A forearm crutch for a walking exoskeleton carries a long, narrow circuit board behind its tube. Two identical supports hold the board, one near each end.

Datum for each: tube axis, at the height of its board screw.

- Tube: aluminium, 22.2 mm outside, 1.4 mm wall, straight here and open at its lower end for fitting.
- Board: underside 22 mm from the axis, one 2.2 mm tapping screw at each support, 80 mm apart.
- Tube pilot hole: 1.8 mm, on the side away from the board, 24 mm toward the other support.
- A lead leaves the tube's flank midway between the supports, 40 mm from each; keep it free.
- The board must not slide or turn when the crutch is dropped or knocked.

Two on each of two crutches: 40 a year.

A closed ring grips the tube all round and slides on from below. It is 26 mm long, so the board cannot rock it, with a wall just under 2 mm and a bore 0.3 mm over the tube to leave room for glue.

Glue alone could let go in a fall, so a 7 mm wide ear runs along the tube to the pilot hole, where a tapping screw pins it. The ear ends 27.5 mm from the middle, well short of the lead. Turned end for end, the same piece serves at both places.

On the other side a 10 mm wide post rises to 22 mm from the axis. It has a 1.7 mm hole, 8 mm deep, in which the board's screw cuts its own thread.

Ring, ear and post point three ways, which would take several set-ups on a mill. Sintered PA12 forms them at once without supports, and it is tough enough for knocks.

The model, in build123d:

```python
"""Board saddle. A screw through its ear pins it to the tube."""

from collections import namedtuple
from build123d import *

TUBE_D = 22.225
TUBE_PLAY = 0.3
SADDLE_H = 26
SADDLE_BACK = 22
SADDLE_EAR = TUBE_D / 2 + 1.6
SADDLE_SCREW = 24
Holes = namedtuple("Holes", "at way d depth tap blind ream counterbore countersink seat", defaults=(False, False, False, None, None, False))
PITCH = {3: 0.5, 4: 0.7, 5: 0.8, 6: 1, 8: 1.25, 16: 2}


def level(points, z):
    return [(x, y, z) for x, y in points]


def drill(table):
    for h in table:
        with Locations(*[Plane(mouth, z_dir=-Vector(h.way)).location for mouth in h.at]):
            sink(h.d, h.depth)
            if h.blind:
                sink(h.d - PITCH[h.d], h.depth + 3 * PITCH[h.d])
            if h.counterbore:
                sink(*h.counterbore)
            if h.countersink:
                Cone(0, h.countersink / 2, h.countersink / 2, align=HANGING, mode=Mode.SUBTRACT)


STANDING, HANGING = (Align.CENTER, Align.CENTER, Align.MIN), (Align.CENTER, Align.CENTER, Align.MAX)


def sink(d, depth):
    Cylinder(d / 2, depth, align=HANGING, mode=Mode.SUBTRACT)


def disc(d, z0, z1, mode=Mode.ADD, at=((0, 0),)):
    with Locations(*level(at, z0)):
        Cylinder(d / 2, z1 - z0, align=STANDING, mode=mode)


with BuildPart() as piece:
    with BuildSketch():
        Circle(TUBE_D / 2 + 2)
        Rectangle(10, SADDLE_BACK, align=(Align.CENTER, Align.MIN))
    extrude(amount=SADDLE_H / 2, both=True)
    with BuildSketch(Plane.XZ):
        SlotCenterPoint((0, SADDLE_SCREW / 2), (0, SADDLE_SCREW), 7)
    extrude(amount=SADDLE_EAR)
    disc(TUBE_D + TUBE_PLAY, -SADDLE_H, 2 * SADDLE_SCREW, Mode.SUBTRACT)
    drill([Holes([(0, SADDLE_BACK, 0)], (0, -1, 0), 1.7, 8), Holes([(0, -SADDLE_EAR, SADDLE_SCREW)], (0, 1, 0), 2.4, 3)])

result = piece.part
```
